- Covers a steaming water bath at 60 °C and opens by hand to 95 degrees. Datum: the middle of the lid's lower edge plane.
- The rim below measures 631 x 676 mm outside; its top is 3 below the datum. The lid should line up with it.
- A flat liner closes the lid from below, 1 above the datum, and presses the seal.
- Two hinges on the rear, 400 apart. Their leaves lie at 33 degrees to the level, rising forward. Each has two M5 screws, 36 apart, 19 up a slope that starts at the rear edge, 8 above the datum.
- A gas spring pulls at the left end with up to 400 N when someone pushes the open lid; the left hinge then carries about 500 N.
- A handle goes on the front.
- Light enough for one hand, and wiped daily. 100 each year.

A flat sheet of this size would flap, and the hinges ask for a face at 33 degrees. A shallow pan with bevelled sides answers both: an 8 mm upright skirt, then a bevel 35 in and 23 up, to a top of 561 x 606 mm. The edge is 31 mm deep in all, and water runs off it.

I keep the sheet at 1 mm, as it has to be lifted by hand. It is 304 stainless, one laser-cut blank, folded with a 3 mm inside radius, welded at the corners and polished.

The skirt follows the rim's 631 x 676 outline. Its lower part takes the liner's edge, which closes the pan to a box and stiffens it. Four 5.5 mm holes in the rear bevel pass the hinge screws. A 1 mm sheet holds little more than one turn of M5 thread, so the holes are clear and the screws need nuts behind.

Nuts alone won't do. The left hinge's 500 N pass some 13 mm from its screws, which makes 6.5 N m. Half of that on each side of the screws bends a 60 mm strip of 1 mm sheet (10 mm³) at about 325 MPa, and 304 yields at about 210. So each hinge has a plate of 60 x 30 x 3 mm inside the bevel, stitch-welded at its ends and upper edge, with two M5 clinch nuts in it. The plates are parts of their own, and I ask their designer for this size, with the nuts 36 apart. The bevel is drawn to suit: it has 38 mm of flat between its folds, and its holes lie over the nuts. The lid must not be hung without the plates.

Less its two 6.4 mm holes, the plate has 71 mm³ and sees about 46 MPa. Its edges, 30 mm apart, pass the 6.5 N m on as some 220 N each, and the hinge's outward pull of about 230 N adds half of itself at the lower one. Those 330 N press 4 mm from the bevel's lower fold and bend the sheet at about 130 MPa. The upper edge keeps some 100 N, 8 mm from its fold, which makes about 80. Both stay below 210.

The model, in CadQuery:

```python
"""Lid."""

import math
import cadquery as cq

PANEL_T = 1
SEAM, PAN_R = 0.2, 3  # root gap of a welded corner; inside bend radius
CLEAR = {3: 3.4, 4: 4.5, 5: 5.5, 6: 6.6, 8: 9}
RIM_L = 631
RIM_W = 676
LID_SKIRT = 8
LID_H = 31
LID_BEVEL = 35
LID_SLOPE = math.atan2(LID_H - LID_SKIRT, LID_BEVEL)
LID_HINGE_XS = (-200, 200)
HINGE_SCREWS = (-18, 18)
BEVEL_SCREW = 19

# how far the flats stop short of the sharp corners at the upper and lower bends
UPPER_SETBACK = (PAN_R + PANEL_T) * math.tan(LID_SLOPE / 2)
LOWER_SETBACK = (PAN_R + PANEL_T) * math.tan((math.pi / 2 - LID_SLOPE) / 2)


def on_bevel(width):
    """The outer face of the rear bevel, from the middle of its lower edge, with y down the slope."""
    normal = (0, math.sin(LID_SLOPE), math.cos(LID_SLOPE))
    return cq.Workplane(cq.Plane(origin=(0, width / 2, LID_SKIRT), xDir=(1, 0, 0), normal=normal))


def bend(length, y, z, start, end):
    """A bend along x about (y, z), between two angles from the vertical."""
    def at(r, angle):
        return y + r * math.sin(angle), z + r * math.cos(angle)

    outer, middle = PAN_R + PANEL_T, (start + end) / 2
    return (
        cq.Workplane("YZ")
        .moveTo(*at(PAN_R, start))
        .lineTo(*at(outer, start))
        .threePointArc(at(outer, middle), at(outer, end))
        .lineTo(*at(PAN_R, end))
        .threePointArc(at(PAN_R, middle), at(PAN_R, start))
        .close()
        .extrude(length / 2, both=True)
    )


def wall(length, width):
    """The rear bevel and skirt of a lid, with their bends. Weld seams are left at the ends."""
    run = math.cos(LID_SLOPE)
    seam = PANEL_T * math.tan(math.acos(run**2) / 2) + SEAM / 2
    top = UPPER_SETBACK - math.hypot(LID_BEVEL, LID_H - LID_SKIRT)
    low = -LOWER_SETBACK
    top_x, low_x = (length / 2 + y * run - seam * math.hypot(1, run) for y in (top, low))

    bevel = (
        on_bevel(width)
        .polyline([(-top_x, top), (top_x, top), (low_x, low), (-low_x, low)])
        .close()
        .extrude(-PANEL_T)
    )
    skirt = (
        cq.Workplane("XY")
        .box(length - 2 * PANEL_T - SEAM, PANEL_T, LID_SKIRT - LOWER_SETBACK, centered=(True, False, False))
        .translate((0, width / 2 - PANEL_T, 0))
    )
    upper = bend(
        length - 2 * (LID_BEVEL + UPPER_SETBACK),
        width / 2 - LID_BEVEL - UPPER_SETBACK,
        LID_H - PANEL_T - PAN_R,
        0,
        LID_SLOPE,
    )
    lower = bend(
        2 * low_x,
        width / 2 - PANEL_T - PAN_R,
        LID_SKIRT - LOWER_SETBACK,
        LID_SLOPE,
        math.pi / 2,
    )
    return upper.union(bevel).union(lower).union(skirt)


inset = 2 * (LID_BEVEL + UPPER_SETBACK)
result = (
    cq.Workplane("XY", origin=(0, 0, LID_H - PANEL_T))
    .rect(RIM_L - inset, RIM_W - inset)
    .extrude(PANEL_T)
)
for angle, length, width in ((0, RIM_L, RIM_W), (90, RIM_W, RIM_L), (180, RIM_L, RIM_W), (270, RIM_W, RIM_L)):
    result = result.union(wall(length, width).rotate((0, 0, 0), (0, 0, 1), angle))

screws = (
    on_bevel(RIM_W)
    .pushPoints([(x + dx, -BEVEL_SCREW) for x in LID_HINGE_XS for dx in HINGE_SCREWS])
    .circle(CLEAR[5] / 2)
    .extrude(5, both=True)
)
result = result.cut(screws)
```
